This is the casing of a slurry pump on a dredging robot. It collects sandy sludge from a 220 mm impeller and leads it to a hose. The datum is the impeller's axis, which is upright; x is right, y rearward.

- The impeller turns clockwise seen from above and makes 150 m³/h. Design pressure is 3 bar.
- Two round covers close it from above and below. Their spigots are 227.7 mm across and 29 mm long, carry O-rings, and stand 72 mm apart. Their flanges are 268 mm across.
- Cover screws are M8 on a 248 mm circle: six above at 60 degree steps from x, four below at -25, 25, 155 and 205 degrees. Two 8 mm dowels come from below, on the same circle, at 90 and 270 degrees.
- A DN100 rubber hose, held by two clamps, leaves rearward on the left. It needs 96 mm of grip.
- 40 a year; no tool may cost more than €5,000.

A spiral passage with a tangential outlet is slow to weld and easy to cast. At 40 a year one pattern and one core box pay. Cast iron pours well and is thick enough here to lose some metal to sand.

The chamber is a round-edged disc, 90 mm high and 148 mm in radius, set 13 mm left and 13 mm forward of the impeller's axis. The gap round the impeller thus grows from 20 to 56 mm toward the outlet, with only a turned shape to make in the core box. The wall is 8 mm, but not under the screw holes, where 20 mm of iron cover the chamber. With 12 mm of thread and the usual three pitches of drill beyond it, these would go 15.75 mm deep, which leaves 4 mm over the chamber and 2 mm at the drill's point: too little for a core that may shift, and for sand. So they are drilled 13 mm deep, with 11 mm of thread for screws that reach in 10 mm; this leaves 7 and 5 mm. With only 2 mm of drill beyond the thread, they are finished with a bottoming tap.

The outlet is 100 mm outside and 84 mm inside, and ends 236 mm behind the axis. Two cast beads of 105 mm keep the clamped hose from sliding off. At full flow the sludge runs at 7.5 m/s there. The impeller's rim runs at 22 m/s (1900 rpm) and throws it into the chamber faster than that, so the chamber's outer wall and the edge where the outlet branches off will wear first.

Both faces have 3 mm of stock and are milled to 130 mm height, which is 72 plus two spigots. The 228 mm openings get a 30 degree chamfer that leads the O-rings in.

The part in build123d (millimetres):

```python
"""Volute."""

import math
from build123d import *

OPENING_D = 228
COVER_D = 268
PUMP_BOLTS = 248
VOLUTE_H, VOLUTE_R, CHAMBER_R, VOLUTE_WALL, VOLUTE_OFFSET, VOLUTE_STOCK = 130, 103, 45, 8, 13, 3
NOZZLE_D = 100
NOZZLE_L = 236
BEAD_D = 105
BEAD_W = 10
BEAD_PITCH = 44
SHELF_BOLT_ANGLES = (-25, 25, 155, 205)
DOWEL_HOLE = 8.2
SCREW_HOLE = (11, 13)  # depth of thread and drill; leaves 7 mm of iron over the chamber, and takes a bottoming tap
PITCH = {3: 0.5, 4: 0.7, 5: 0.8, 6: 1, 8: 1.25, 10: 1.5, 12: 1.75, 16: 2}
UP, DOWN = (Align.CENTER, Align.CENTER, Align.MIN), (Align.CENTER, Align.CENTER, Align.MAX)


def sin(degrees):
    return math.sin(math.radians(degrees))


def cos(degrees):
    return math.cos(math.radians(degrees))


def tan(degrees):
    return math.tan(math.radians(degrees))


def polar(radius, angle, centre=(0, 0)):
    return centre[0] + radius * cos(angle), centre[1] + radius * sin(angle)


def bolt_circle(diameter, count, start=0):
    return [polar(diameter / 2, start + 360 * k / count) for k in range(count)]


def outline(*corners, plane=Plane.XY):
    """A closed outline through corners (x, y) or (x, y, radius)."""
    with BuildSketch() as sketch:
        with BuildLine():
            Polyline([corner[:2] for corner in corners], close=True)
        make_face()
        for x, y, radius in (corner for corner in corners if len(corner) == 3):
            fillet(sketch.vertices().sort_by_distance((x, y))[0], radius)
    face = sketch.face()
    return plane * (face if face.normal_at().Z > 0 else -face)


def turned(*corners, lead_in=0.5):
    """Half section of a round piece through (diameter, z), anticlockwise; outside corners get a lead-in chamfer."""
    points, broken = [Vector(d / 2, z) for d, z in corners], []
    for before, corner, after in zip(points[-1:] + points, points, points[1:] + points[:1]):
        back, on = before - corner, after - corner
        square = abs(back.normalized().dot(on.normalized())) < 0.01
        if lead_in and corner.X > 0 and square and on.cross(back).Z > 0 and min(back.length, on.length) > 2.2 * lead_in:
            broken += [corner + back.normalized() * lead_in, corner + on.normalized() * lead_in]
        else:
            broken.append(corner)
    return outline(*[(point.X, point.Y) for point in broken], plane=Plane.XZ)


def facing(origin, normal, x=None):
    return Plane(origin=origin, x_dir=x or ((1, 0, 0) if abs(normal[0]) < 0.5 else (0, 1, 0)), z_dir=normal)


def holes(plane, points, diameter, depth):
    """Round holes, sunk from the plane."""
    with Locations(plane), Locations(*points):
        Cylinder(diameter / 2, depth, align=DOWN, mode=Mode.SUBTRACT)


def blind_threads(plane, points, size, depth, drilled):
    """Tapped holes, drilled deeper than the thread."""
    holes(plane, points, size, depth)
    holes(plane, points, round(size - PITCH[size] + 0.01, 1), drilled)


def chamfer_bore(plane, diameter, depth=1, angle=45):
    """Chamfers the mouth of a bore that is sunk from the plane's origin."""
    with Locations(plane):
        Cone(diameter / 2, diameter / 2 + depth * tan(angle), depth, align=DOWN, mode=Mode.SUBTRACT)


def top(z):
    return Plane.XY.offset(z)


def underside(z):
    return facing((0, 0, z), (0, 0, -1))


SHELF_BOLTS = [polar(PUMP_BOLTS / 2, angle) for angle in SHELF_BOLT_ANGLES]
DOWELS = bolt_circle(PUMP_BOLTS, 2, 90)  # they locate the lower cover and this casing
VOLUTE_AXIS, BRANCH_X = (-VOLUTE_OFFSET, -VOLUTE_OFFSET), -VOLUTE_OFFSET - VOLUTE_R  # the impeller turns clockwise from above
NOZZLE_AXIS = facing((BRANCH_X, -VOLUTE_OFFSET, 0), (0, 1, 0))


def scroll(half_height, nozzle, nozzle_length):
    """A round-edged disc off the impeller's axis, with its tangential branch."""
    with BuildPart() as part:
        with BuildSketch(Plane.XZ) as section:
            SlotCenterToCenter(2 * VOLUTE_R, 2 * half_height)
            split(bisect_by=Plane.YZ)
        with Locations(VOLUTE_AXIS):
            add(revolve(section.sketch, mode=Mode.PRIVATE))
        with Locations(NOZZLE_AXIS):
            Cylinder(nozzle / 2, nozzle_length + VOLUTE_OFFSET, rotation=(0, 0, 45), align=UP)
    return part.part


def volute_skin(stock=0):
    """The outside as cast, with stock on both faces."""
    face = VOLUTE_H / 2 + stock
    with BuildPart() as part:
        add(scroll(CHAMBER_R + VOLUTE_WALL, NOZZLE_D, NOZZLE_L))
        revolve(turned((0, -face), (COVER_D + 2 - 2 * stock * tan(2), -face), (COVER_D + 2 + VOLUTE_H * tan(2), 0), (COVER_D + 2 - 2 * stock * tan(2), face), (0, face), lead_in=0))
        fillet(part.edges().filter_by(GeomType.BSPLINE), 3)
        with Locations(*[NOZZLE_AXIS.offset(NOZZLE_L + VOLUTE_OFFSET - k * BEAD_PITCH) * Rot(0, 0, 45) for k in range(2)]):
            add(revolve(turned((NOZZLE_D - 4, -BEAD_W - 3), (BEAD_D, 3 - BEAD_W), (BEAD_D, -4), (NOZZLE_D - 1, 0), (NOZZLE_D - 4, 0), lead_in=0), mode=Mode.PRIVATE))
    return part.part


def volute_room(opening, reach):
    """The core: chamber, branch and both openings, running out by reach in tapered prints."""
    face = VOLUTE_H / 2 + VOLUTE_STOCK
    with BuildPart() as part:
        add(scroll(CHAMBER_R, NOZZLE_D - 2 * VOLUTE_WALL, NOZZLE_L + reach))
        revolve(turned((0, -face - reach), (opening - reach / 5, -face - reach), (opening, -face), (opening, face), (opening - reach / 5, face + reach), (0, face + reach), lead_in=0))
    return part.part


O_RING_LEAD = (2.5, 30)  # depth and angle

with BuildPart() as part:
    add(volute_skin())
    add(volute_room(OPENING_D, 5), mode=Mode.SUBTRACT)
    blind_threads(top(VOLUTE_H / 2), bolt_circle(PUMP_BOLTS, 6), 8, *SCREW_HOLE)
    blind_threads(underside(-VOLUTE_H / 2), SHELF_BOLTS, 8, *SCREW_HOLE)
    holes(underside(-VOLUTE_H / 2), DOWELS, DOWEL_HOLE, 12)
    for face in (top(VOLUTE_H / 2), underside(-VOLUTE_H / 2)):  # for the O-rings
        chamfer_bore(face, OPENING_D, *O_RING_LEAD)

result = part.part
```
